The crankcase of a plunger pump has a large rear opening, through which the rods are fitted. This cover closes it, holds the oil in and carries two sight glasses. The case is vented, so the oil stands against the cover without pressure.

Heights are from the shaft axis, widths from the centreline:
- Joint face 274 mm wide, from 60 above to 77 below, with 14 mm corners and sides that lean in by 1° above and below the axis; opening 261 mm wide; gasket 1 mm.
- Eight M6 tapped holes: ±42.5 at +51 and -68, ±127 at +50 and -67. The screws are M6 x 20 pan heads with 1.6 mm spring washers.
- Oil level glass on the centreline at -32. Its fitting has an M27 x 1.5 thread that reaches 10 mm in and seals on a 32 mm ring.
- Splash glass on the centreline at +10: G1/2, reaching 8.5 mm in, on a 26 mm ring.

Nothing limits its depth to the rear. 600 a year, used outdoors.

With no pressure behind it, the cover is a plain A356 sand casting, faced, drilled and tapped.

A 7 mm flange follows the joint face and overhangs it by 1 mm, which hides small mismatches between two castings. The eight holes are 6.6 mm. An M6 x 20 screw then has about 10 mm left for the case.

Between the upper and lower screws the cover rises into a hollow dome with walls of about 5 mm and sides tapered 2°. The dome is deepest toward the bottom, so it adds oil room below the level glass.

The dome's wall is too thin for the glass threads. Each port therefore has a boss 13 mm deep, 39 mm across for the M27 and 33 mm for the G1/2. The dome slopes there, so both ports are spot-faced to give the sealing rings a flat seat. The spot-faces are 40 mm across, wider than the bosses. The M27's face stands 43 mm to the rear of the joint face and the G1/2's 35 mm, which keeps both spot-faces 1 mm or more clear of the dome's slope. With the faces 4 mm nearer the joint, they would cut the dome's wall to 2.5 mm just below the G1/2's boss and to 3.2 mm just below the M27's.

Both bosses narrow by about 1° away from the dome's wall: outside toward their faces, and inside toward their ends. A boss that widened toward its end inside the dome would tear the sand as the pattern is drawn.

The model, in CadQuery:

```python
"""Rear cover."""

import math
import cadquery as cq

DRAFT = 1
LEAN = math.tan(math.radians(DRAFT))
SIDES = (1, -1)
G12 = (20.955, 1.814)
CASE_X = 137
NECK_TOP, NECK_LOW, NECK_R = 60, -77, 14
BACK_SCREWS = [(s * x, z) for s in SIDES for x, z in ((42.5, 51), (42.5, -68), (127, 50), (127, -67))]
LID_T = 7
DOME = (131, -61, 44)
LID_WALL = 5
DOME_ARC = [(15, 50), (34, -10), (43, -70)]  # height above the gasket, height from the shaft axis
LEVEL_PORT, LEVEL_TAP, SPLASH_PORT, SPLASH_TAP = (-32, 43), (27, 1.5, 13), (10, 35), (*G12, 13)  # height from the shaft axis, height above the gasket
PORTS = ((LEVEL_PORT, LEVEL_TAP), (SPLASH_PORT, SPLASH_TAP))


def neck_plate(grow, thickness):
    top, low, x = NECK_TOP + grow, NECK_LOW - grow, CASE_X + grow
    right = [(x + LEAN * low, low), (x, 0), (x - LEAN * top, top)]
    return (
        cq.Workplane("XY")
        .polyline(right + [(-a, b) for a, b in right[::-1]])
        .close()
        .extrude(thickness)
        .edges("|Z and (>Y or <Y)")
        .fillet(NECK_R + grow)
    )


def lid_dome(wall):
    half, low, top = DOME
    outline = cq.Sketch().rect(2 * (half - wall), top - low - 2 * wall).vertices().fillet(16 - wall)
    start, middle, end = [(z, h - 1.1 * wall) for h, z in DOME_ARC]
    under_arc = (
        cq.Workplane("YZ", origin=(-(half + 1), 0, 0))
        .moveTo(*start)
        .threePointArc(middle, end)
        .lineTo(end[0], 0)
        .lineTo(start[0], 0)
        .close()
        .extrude(2 * (half + 1))
    )
    return (
        cq.Workplane("XY", origin=(0, (low + top) / 2, 0))
        .placeSketch(outline)
        .extrude(60, taper=2)
        .intersect(under_arc)
        .faces(">Z")
        .edges()
        .fillet(8 - wall)
    )


def lid_casting():
    """The rear cover as cast: its joint face is z = 0, and y is the height from the shaft axis."""
    lid = neck_plate(1, LID_T).faces(">Z").edges().fillet(1.5)
    lid = lid.union(lid_dome(0))
    room = lid_dome(LID_WALL)
    for (z, high), tap in PORTS:
        outside, inside = [
            cq.Workplane("XZ", origin=(0, z, high))
            .polyline([(0, -tap[2]), ((tap[0] + end) / 2, -tap[2]), ((tap[0] + 12) / 2, 0), (0, 0)])
            .close()
            .revolve(360, (0, 0, 0), (0, 1, 0))
            for end in (12.5, 11.5)  # draft: the boss narrows away from the dome's wall on both sides
        ]
        lid = lid.union(outside)
        room = room.cut(inside)
    return lid.cut(room)


lid = lid_casting().cut(cq.Workplane("XY").pushPoints(BACK_SCREWS).circle(6.6 / 2).extrude(LID_T))
for (z, high), tap in PORTS:
    port = cq.Workplane("XY", origin=(0, z, high))
    lid = lid.cut(port.circle(tap[0] / 2).extrude(-20))
    lid = lid.cut(port.circle(40 / 2).extrude(20))

result = lid
```
